Cables and hoses leave a robot's elbow, cross over and follow the forearm. They need a carrier on top of the forearm's rear pad.

Coordinates in mm: x across the forearm from its centre line, y along it from the elbow axis.
- The pad is 70 wide and 110 long, centred at (0, 270), with M8 threads at (±21, 231) and (±21, 309).
- A conduit clamp, 170 by 36, is held from above by two M8 screws at (140, 451) and (190, 589). It needs a flat bed over its full length.
- Two cable posts with M8 studs stand at (−125, 185) and (−125, 320).
- The conduit can pull with 150 N in any direction.
- Hoses and fitters' hands touch the edges.
- One per arm, 12 a year.

All the fixing points lie in one plane, so a flat plate is enough and nothing needs folding. Its outline is a six-sided shape drawn round the pad, the two posts and the slanting clamp, with 25 mm corner radii.

The screws and studs go straight into the plate, and 8 mm gives M8 a thread one diameter long without nuts underneath. At that thickness the conduit's pull hardly matters: 150 N at 195 mm past the pad's end makes 39 MPa even if only the pad's 70 mm of width carries it.

S355 is laser-cut, then the four threads are tapped. The pad's four screws pass through 9 mm holes. The outline's edges are broken by 0.5 mm on both faces, for the hoses and hands, before painting.

The part in CadQuery (millimetres):

```python
"""Dress plate. Lies on the forearm's rear pad, with its x across the forearm.
The origin is the pad's centre, 270 along y from the elbow axis; the underside is at z = 0."""

import cadquery as cq

CLEAR = {3: 3.4, 4: 4.5, 5: 5.5, 6: 6.6, 8: 9, 10: 11, 12: 13.5, 16: 17.5, 20: 22, 24: 26}  # ISO 273, medium
EDGE_BREAK = 0.5  # on the open rims of cut plates
DRESS_PAD_X, DRESS_PAD_LENGTH, DRESS_PAD_WIDTH = 270, 110, 70
CLAMP_SCREWS = [(-73, 0), (73, 0)]
DRESS_PLATE_T, DRESS_CLAMP_AT, DRESS_CLAMP_ANGLE, DRESS_POSTS = 8, (520, 165), 70, [(320, -125), (185, -125)]
DRESS_PLATE = [(-145, 165), (60, 165), (175, 420), (235, 605), (160, 635), (-145, 375)]

t = DRESS_PLATE_T
plate = (
    cq.Workplane("XY", origin=(0, -DRESS_PAD_X, 0))
    .polyline(DRESS_PLATE)
    .close()
    .extrude(t)
    .edges("|Z")
    .fillet(25)
    .faces("|Z")
    .edges()
    .chamfer(EDGE_BREAK)
)

# pad screws
plate = (
    plate.faces(">Z")
    .workplane(origin=(0, 0, t))
    .rarray(DRESS_PAD_WIDTH - 2 * 14, DRESS_PAD_LENGTH - 2 * 16, 2, 2)
    .hole(CLEAR[8])
)

# posts and clamp screws
plate = (
    plate.faces(">Z")
    .workplane(origin=(0, -DRESS_PAD_X, t))
    .pushPoints([post[::-1] for post in DRESS_POSTS])
    .hole(8)
    .faces(">Z")
    .workplane(origin=(DRESS_CLAMP_AT[1], DRESS_CLAMP_AT[0] - DRESS_PAD_X, t))
    .transformed(rotate=(0, 0, DRESS_CLAMP_ANGLE))
    .pushPoints(CLAMP_SCREWS)
    .hole(8)
)

result = plate
```
